This piece ties a slide in air to a lift rod's end in vacuum, through a welded bellows. Datum: the bellows' moving end, on the lift axis; "up" is into the vacuum.

- Bellows end ring: 41.5 mm outside, 24 mm inside, 0.5 mm thick, edge-welded.
- Collar, 88 mm up: 6 mm spigot, 4.5 mm long; vented M3 screws 6.3 mm either side; 3 mm dowel, 3.5 mm proud, 6.3 mm toward the slide. No trapped gas.
- Slide block: face 8.5 mm off the axis; M4 threads 69.5 and 99.5 mm down, ±12.5 mm; 4 mm dowels, 4 mm proud, on the centreline 66.5 and 102.5 mm down.
- Stop block: face 6.5 mm off the axis; M4 threads 42 mm down, ±12.5 mm.
- A fixed block passes 7.5 mm off the axis, 5 to 43.5 mm down.
- Goes in lengthwise through a 44.5 mm bore.
- Load 850 N along the axis; alignment within 1 mrad.
- 200 a year.

Rod and body are one piece of 316 bar, so the bellows weld is the only joint between air and vacuum here. The rod is 19 mm: 2.5 mm clear inside the bellows, with 1.7 mm of metal outside the collar's M3 threads. The body is 40 mm, to pass the 44.5 mm bore. A 0.5 mm lip with a relief behind it takes the weld.

Two flats are milled underneath. The seat lies 8.5 mm off the axis. Ahead of it the flat is cut to 6.5 mm, which clears the fixed block by 1 mm. The seat reaches 1 mm past that block's face, so the ram goes in 1.25 mm further from the slide until the seat is past; the bore leaves its lip 1.5 mm a side.

A keyway 4.02 mm wide fits both dowels and holds the angle to 0.02/36 = 0.56 mrad. It runs out at the lower end with a funnel, so the ram can slide on lengthwise. It can't take thrust, so the four M4 screws do that by friction: at 0.15 each needs about 1,400 N of clamp. Their heads sit in deep counterbores. A 1.5 mm cross hole vents the spigot and dowel holes; the M3 holes vent through their screws.

CAD program (CadQuery, mm):

```python
"""Ram. The origin is the bellows' moving end, on the lift axis; up, into the vacuum, is -X. The slide lies toward -Z, "below" in the comments."""

import math
import cadquery as cq

PITCH = {2: 0.4, 2.5: 0.45, 3: 0.5, 4: 0.7, 4.83: 0.794}  # 4.83 is 10-32 UNF
DRILL_POINT = 140
LEAD_IN = 0.5


def pair(y, z=0):
    return [(-y, z), (y, z)]


def four(y, z):
    return pair(y, -z) + pair(y, z)


BELLOWS_D, BELLOWS_PITCH = 41.5, 1.6
CONVOLUTIONS = 32
END_RING_T = 0.5
BELLOWS_L = CONVOLUTIONS * BELLOWS_PITCH
LIP, LIP_RELIEF_D, LIP_RELIEF_W = 0.5, 38, 1.5
FLANGE_L = 14.8
RAM_X = FLANGE_L + BELLOWS_L + END_RING_T
RAM_D, RAM_L, RAM_ROUND_L, RAM_SEAT_X = 40, 107, 4.2, 49.5
RAM_RELIEF, RAM_SEAT = 6.5, 8.5  # the two flats, below the axis
ROD_D, ROD_L = 19, 88
BLOCK_X, BLOCK_BOLTS = 151, four(15, 12.5)  # size 26 slide: four M4 on 30 x 25
STOP_X = 101
STOP_BOLT_X = 7.5
KEY_PIN = (4, 8)
KEY_PINS = pair(18)
KEYWAY_X, KEYWAY_W, KEYWAY_DEPTH, KEYWAY_LEAD = BLOCK_X - RAM_X + KEY_PINS[0][0] - KEY_PIN[0], KEY_PIN[0] + 0.02, 4.5, 2
STOP_BOLTS = [(STOP_BOLT_X, y) for _, y in BLOCK_BOLTS[1:3]]
RAM_BOLTS = [(BLOCK_X - RAM_X + x, y) for x, y in BLOCK_BOLTS] + [(STOP_X - RAM_X + x, y) for x, y in STOP_BOLTS]
RAM_HOLES = (4.5, 8, 14.5)  # diameter, counterbore diameter and depth
COLLAR_PILOT_D = 6
COLLAR_BOLT_R = 6.3
COLLAR_PIN = (3, 10)
COLLAR_BOLTS, COLLAR_PINS = pair(COLLAR_BOLT_R), [(0, -COLLAR_BOLT_R)]
ROD_PILOT_DEPTH = 5
ROD_THREAD_D, ROD_THREAD_DEPTH = 3, 7.5
ROD_VENT_D, ROD_VENT_DEPTH = 1.5, 8  # pumps out both reamed holes


def turn(profile, origin=(0, 0, 0)):
    """Revolves (x, diameter) corners about the line along x through the origin given."""
    return (
        cq.Workplane("XY", origin=origin)
        .polyline([(x, d / 2) for x, d in profile])
        .close()
        .revolve(360, (0, 0), (1, 0))
    )


def rod_holes(spots, d, depth, kind, countersink=0):
    """Equal holes in the rod's end face, reamed or tapped, with their drill points."""
    allowance, extra = {"ream": (0.2, 0.8), "tap": (PITCH.get(d, 0), 2 * PITCH.get(d, 0))}[kind]
    drill = round(20 * (d - allowance)) / 20
    drill_depth = depth + extra
    point = drill / 2 / math.tan(math.radians(DRILL_POINT / 2))
    wall = [(0, d)]
    if countersink:
        wall = [(0, countersink), ((countersink - d) / 2, d)]
    wall += [(depth, d), (depth, drill), (drill_depth, drill)]
    tools = cq.Workplane("XY")
    for y, z in spots:
        tools = tools.add(turn([(0, 0), *wall, (drill_depth + point, 0)], (-ROD_L, y, z)))
    return tools.combine()


def keyway():
    """The ram's keyway from its round end, with a funnel where it runs out."""
    half, funnel, end = KEYWAY_W / 2, RAM_L - KEYWAY_LEAD, RAM_L + KEYWAY_LEAD
    return (
        cq.Workplane("XY", origin=(0, 0, -RAM_SEAT))
        .moveTo(KEYWAY_X, half)
        .lineTo(funnel, half)
        .lineTo(end, half + 2 * LEAD_IN)
        .lineTo(end, -half - 2 * LEAD_IN)
        .lineTo(funnel, -half)
        .lineTo(KEYWAY_X, -half)
        .threePointArc((KEYWAY_X - half, 0), (KEYWAY_X, half))
        .close()
        .extrude(KEYWAY_DEPTH)
    )


ram = turn([(-ROD_L, 0), (-ROD_L, ROD_D - 0.6), (-ROD_L + 0.3, ROD_D), (0, ROD_D), (0, BELLOWS_D), (LIP, BELLOWS_D),
            (LIP, LIP_RELIEF_D), (LIP + LIP_RELIEF_W, LIP_RELIEF_D), (LIP + LIP_RELIEF_W, RAM_D),
            (RAM_L - LEAD_IN, RAM_D), (RAM_L, RAM_D - 2 * LEAD_IN), (RAM_L, 0)])

flats = (
    cq.Workplane("XZ")
    .polyline([(RAM_ROUND_L, -RAM_D), (RAM_ROUND_L, -RAM_RELIEF), (RAM_SEAT_X, -RAM_RELIEF),
               (RAM_SEAT_X, -RAM_SEAT), (RAM_L, -RAM_SEAT), (RAM_L, -RAM_D)])
    .close()
    .extrude(RAM_D, both=True)
)
ram = ram.cut(flats).cut(keyway())

ram = (
    ram.copyWorkplane(cq.Workplane("XY", origin=(0, 0, RAM_D / 2)))
    .pushPoints(RAM_BOLTS)
    .cboreHole(*RAM_HOLES)
)

vent = (
    cq.Workplane("XY", origin=(ROD_PILOT_DEPTH - ROD_L, 0, -ROD_D / 2))
    .circle(ROD_VENT_D / 2)
    .extrude(ROD_VENT_DEPTH, both=True)
)

result = (
    ram.cut(rod_holes([(0, 0)], COLLAR_PILOT_D, ROD_PILOT_DEPTH, "ream", countersink=7.2))
    .cut(rod_holes(COLLAR_BOLTS, ROD_THREAD_D, ROD_THREAD_DEPTH, "tap"))
    .cut(rod_holes(COLLAR_PINS, COLLAR_PIN[0] + 0.02, ROD_PILOT_DEPTH, "ream"))
    .cut(vent)
)
```
